- Upper half of a sealed pod at the end of a drone's arm. It carries the motor above and the speed controller inside.
- Datum: motor axis, and arm centreline z = 0; the arm comes from -x.
- Arm tube: 30 outside, wall 1.5, ending at x = -39, with a 4.2 hole in its top at x = -63 to set the motor level.
- Motor base: 70 across, with four M4 threads on a 38 circle at 45 degrees and two M3 at (14, ±26). Its underside has air holes. A shaft screw, on a washer 12 across, stands 5 below it. Three 3 mm leads come down at radius 27, at 0 and ±14 degrees.
- Controller: 62 across, held at (±23, ±14), top face at z = -9.9.
- Lower half: meets it at z = 0 on a 2 mm gasket; screws at x = -50 and -77, y = ±21.
- Lift: 100 N.
- Spray and heat; 3,000 a year.

At 3,000 a year, one moulding in glass-filled nylon can be cup, tube clamp and motor mount together. Everything draws straight up or down, with 3 degrees of draft on the main walls. The walls are 2.5 and the roof 3.5.

The motor stands on feet 3 mm high, so air reaches its base and water drains. Nylon creeps under a tight screw, so the four M4 holes are 6.3 to 6.4 wide and take loose steel sleeves, 6 across. A 16 hole clears the shaft's screw. A foot surrounds every hole in the roof, and the motor is set on a film of silicone on the feet, which keeps the spray out; set down dry, it would let water in to the controller.

The clamp holds 46 mm of tube in a 3 mm wall. With 100 N at the motor, the tube's end bears 100 × 85 / 46 = 185 N. Its edge stops 0.75 short of the split plane, so the screws grip the tube before the halves could meet, and the gasket is squeezed to 1.5. A moulded peg drops into the tube's hole and keeps the motor level.

Four pillars, 19.4 long, hang from the roof for the controller, with pilots for tapping screws.

CAD program (build123d, mm):

```python
"""Pod top. Carries the motor on its feet, and the speed controller on four pillars."""

import functools
import math
from build123d import *

CLEAR = {3: 3.4, 4: 4.5, 5: 5.5, 6: 6.6}
TUBE_D, TUBE_WALL = 30, 1.5
POD_D, POD_DRAFT, POD_EDGE = 70, 3, 1.5
POD_TOP, POD_DEEP, POD_ROOF, POD_FLOOR, POD_WALL = 13, 20, 3.5, 3.5, 2.5
CLAMP_D, CLAMP_END, CLAMP_START, CLAMP_GAP = 36, -85, -35.5, 0.75
GATE_PAD = (12, 2.4)  # a flat where the gate is cut off
TUBE_END, POD_WAY = -39, 24
LUG_D, LUG_H, LUG_X, LUG_Y = 8, 7, (-77, -50), 21
POD_BOSS_D = 7
POD_PILOT = 2.3
LUG_HOLES = [(x, side * LUG_Y) for x in LUG_X for side in (-1, 1)]
NOSE_HOLES, NOSE_BOSS = [(14, side * 26) for side in (-1, 1)], 9
MOTOR_LIFT, MOUNT_FOOT, LEAD_FOOT, RING_FOOT = 3, 11, 8.5, (28.5, 23)  # the motor stands on feet: air reaches its base, and water drains
LIMITER_HOLE = 6.1
PEG_X, PEG_D = -63, 4  # keeps the motor level
SHAFT_WAY, LEAD_R, LEAD_ANGLES, LEAD_HOLE = 16, 27, (-14, 0, 14), 4.5
ESC_T = 1.6
ESC_LIFT = 5
ESC_HOLES = [(x, y) for x in (-23, 23) for y in (-14, 14)]  # it hangs on four pillars from the roof
SINK_Z = POD_FLOOR - POD_DEEP
ESC_Z = SINK_Z + ESC_LIFT
ESC_TOP = ESC_Z + ESC_T
MOUNT_R = 19
UP = (Align.CENTER, Align.CENTER, Align.MIN)
X = Vector(1, 0, 0)
Z = Vector(0, 0, 1)


def tan(degrees):
    return math.tan(math.radians(degrees))


def polar(r, degrees):
    return (r * math.cos(math.radians(degrees)), r * math.sin(math.radians(degrees)))


def facing(point, way):
    """A place at the point whose z axis runs that way."""
    return Location(Plane(point, z_dir=way))


def arc_slot(r, arc, width):
    with BuildSketch() as plan:
        with BuildLine() as middle:
            CenterArc((0, 0), r, -arc / 2, arc)
        SlotArc(middle.wire(), width)
    return plan.sketch


def boss(d, height, draft, mode=Mode.ADD):
    """A drafted round boss, up from each current place."""
    Cone(d / 2, d / 2 - height * tan(draft), height, align=UP, mode=mode)


FLIP = Rot(180, 0, 0)
MOUNT_HOLES = [polar(MOUNT_R, angle) for angle in range(45, 360, 90)]
LEAD_HOLES = [polar(LEAD_R, angle) for angle in LEAD_ANGLES]


def half_pipe(d, start, end, draft=POD_DRAFT):
    """The upper half of a cylinder along x, with drafted ends."""
    with BuildPart() as pipe:
        with Locations(facing((start, 0, 0), X)):
            Cylinder(d / 2, end - start, align=UP)
        with BuildSketch():
            with Locations(((start + end) / 2, 0)):
                Rectangle(end - start, 2 * d)
        extrude(amount=d, taper=draft, mode=Mode.INTERSECT)
    return pipe.part


def pod_outside(high):
    """Cup, neck, tube clamp and its lugs, open side down."""
    with BuildPart() as pod:
        boss(POD_D, high, POD_DRAFT)
        fillet(pod.edges().group_by(Axis.Z)[-1], POD_EDGE)
        with BuildSketch():
            with Locations((CLAMP_START, 0)):
                RectangleRounded(16, POD_WAY + 6, 2)
        extrude(amount=min(high, TUBE_D / 2), taper=POD_DRAFT)
        add(half_pipe(CLAMP_D, CLAMP_END, CLAMP_START))
        with BuildSketch():
            with Locations(*[(x, 0) for x in LUG_X]):
                SlotCenterToCenter(2 * LUG_Y, LUG_D, rotation=90)
        extrude(amount=LUG_H, taper=POD_DRAFT)
        with BuildSketch():
            with Locations((POD_D / 2 + 0.1, 0)):
                Rectangle(2.5, GATE_PAD[0], align=(Align.MAX, Align.CENTER))
        extrude(amount=GATE_PAD[1], taper=1)
        split(bisect_by=Plane.XY.offset(CLAMP_GAP), keep=Keep.TOP)
    return pod.part


@functools.cache
def pod_room(high, floor):
    """The hollow of a pod half: chamber, lead way and tube seat."""
    with BuildPart() as room:
        boss(POD_D - 2 * POD_WALL, high - floor, POD_DRAFT)
        fillet(room.edges().group_by(Axis.Z)[-1], 1)
        with BuildSketch(Plane.XY.offset(high)):
            for x, y in NOSE_HOLES:
                SlotCenterPoint((1.3 * x, 1.3 * y), (x, y), NOSE_BOSS + 2 * high * tan(POD_DRAFT))
        extrude(amount=-high, taper=POD_DRAFT, mode=Mode.SUBTRACT)
        with BuildSketch():
            with Locations((CLAMP_START, 0)):
                RectangleRounded(14, POD_WAY, 2)
        extrude(amount=min(high - floor, POD_WAY / 2), taper=POD_DRAFT)
        add(half_pipe(TUBE_D, CLAMP_END - 40, TUBE_END + 1))
    return room.part


seat, ceiling, foot = POD_TOP + MOTOR_LIFT, POD_TOP - POD_ROOF, POD_EDGE + MOTOR_LIFT
with BuildPart() as top:
    add(pod_outside(POD_TOP))
    with Locations((0, 0, seat - foot)):
        boss(RING_FOOT[0], foot, POD_DRAFT)
        for d, places in ((MOUNT_FOOT, MOUNT_HOLES), (POD_BOSS_D, NOSE_HOLES)):
            with Locations(*places):
                boss(d, foot, POD_DRAFT)
    extrude(Pos(0, 0, POD_TOP) * arc_slot(LEAD_R, LEAD_ANGLES[-1] - LEAD_ANGLES[0], LEAD_FOOT), MOTOR_LIFT, dir=Z, taper=POD_DRAFT)
    with Locations((0, 0, POD_TOP)):
        boss(RING_FOOT[1], MOTOR_LIFT, -POD_DRAFT, Mode.SUBTRACT)
    add(pod_room(POD_TOP, POD_ROOF), mode=Mode.SUBTRACT)
    with Locations(Pos(PEG_X, 0, TUBE_D / 2 + 1) * FLIP):
        boss(PEG_D, TUBE_WALL + 1, 1)
    with Locations(*[Pos(x, y, ceiling) * FLIP for x, y in ESC_HOLES]):
        boss(POD_BOSS_D, ceiling - ESC_TOP, 1)
    with Locations(*[(x, y, ESC_TOP) for x, y in ESC_HOLES]):
        boss(POD_PILOT, ceiling - ESC_TOP, 0.5, Mode.SUBTRACT)
    for d, places in ((CLEAR[3], LUG_HOLES + NOSE_HOLES), (LIMITER_HOLE, MOUNT_HOLES), (LEAD_HOLE, LEAD_HOLES), (SHAFT_WAY, [(0, 0)])):
        with Locations(*places):
            boss(d, seat, -0.6, Mode.SUBTRACT)

result = top.part
```
